This part holds the anode of an ion source on its insulators and feeds it with current: 300 V, 5 A. Datum: the axis, angles from +X.

The anode, of 304 stainless, stands on it with a foot 34 mm across and 2 mm high below a wider body. Three M3 screws at radius 24.3 mm (90°, 210°, 330°) come up from below and clamp the two together.

Three insulated screws hold the assembly down at radius 23.6 mm (30°, 150°, 270°), each with 60 N. Their ceramic bushes have 4.8 mm necks that pass through, with 9 mm flanges above; ceramic faces of 7 mm bear from below.

The anode's contact rod has an M3 thread with a lock nut above. It hangs at radius 23.6 mm, 60°, and is pulled with up to 20 N when the module is unplugged.

An earthed wall of 58 mm bore surrounds all this; keep 0.9 mm or more from it. The anode reaches about 1,000 °C, in argon, nitrogen or oxygen. One per source, 150 a year.

At 1,000 °C the support and anode must grow together, or the clamp screws would work loose and the contact suffer. So this is the anode's own metal, 304 stainless. It is a flat ring, laser cut from 2 mm sheet to match the height of the anode's foot; only the rod's thread is tapped afterwards.

The 34.3 mm bore centres the foot with 0.15 mm all round. Each 60 N screw squeezes the ring between ceramic above and below, so it isn't bent. On the smaller face, 7 mm outside and 5 mm inside, the pressure is 60 / 18.8 = 3.2 MPa. The 5 mm holes leave the bush necks 0.1 mm all round.

The M3 thread has four turns in 2 mm. That is enough for a 20 N pull, and the lock nut keeps the joint tight for the current. At 55 mm across, the ring stands 1.5 mm from the earthed wall.

The model, in build123d:

```python
"""Inner support."""

from math import cos, radians, sin
from build123d import *

CLEAR = {3: 3.4, 4: 4.5, 5: 5.5}
BUSH_HOLE = 5
FOOT_D = 34
STACK_D, STACK_R, STACK_ANGLES, PIN_ANGLE = 55, 23.6, (30, 150, 270), 60
CLAMP_R = 24.3
CLAMP_ANGLES = (90, 210, 330)
INNER_T = 2
CUT_PLAY = 0.3
UP = (Align.CENTER, Align.CENTER, Align.MIN)


def polar(r, angle, across=0):
    a = radians(angle)
    return r * cos(a) - across * sin(a), r * sin(a) + across * cos(a)


def around(r, angles):
    return [polar(r, angle) for angle in angles]


AXIS = [(0, 0)]
STACK_AT, CLAMP_AT = around(STACK_R, STACK_ANGLES), around(CLAMP_R, CLAMP_ANGLES)
PIN_AT = [polar(STACK_R, PIN_ANGLE)]
INNER_HOLES = [(CLEAR[3], CLAMP_AT), (BUSH_HOLE, STACK_AT), (FOOT_D + CUT_PLAY, AXIS)]


def pierce(holes):
    """Through holes along z in the piece that is being built."""
    for d, places in holes:
        with Locations(*places):
            Hole(d / 2)


d = STACK_D
thickness = INNER_T
holes = INNER_HOLES + [(3, PIN_AT)]

with BuildPart() as plate:
    Cylinder(d / 2, thickness, align=UP)
    pierce(holes)

result = plate.part
```
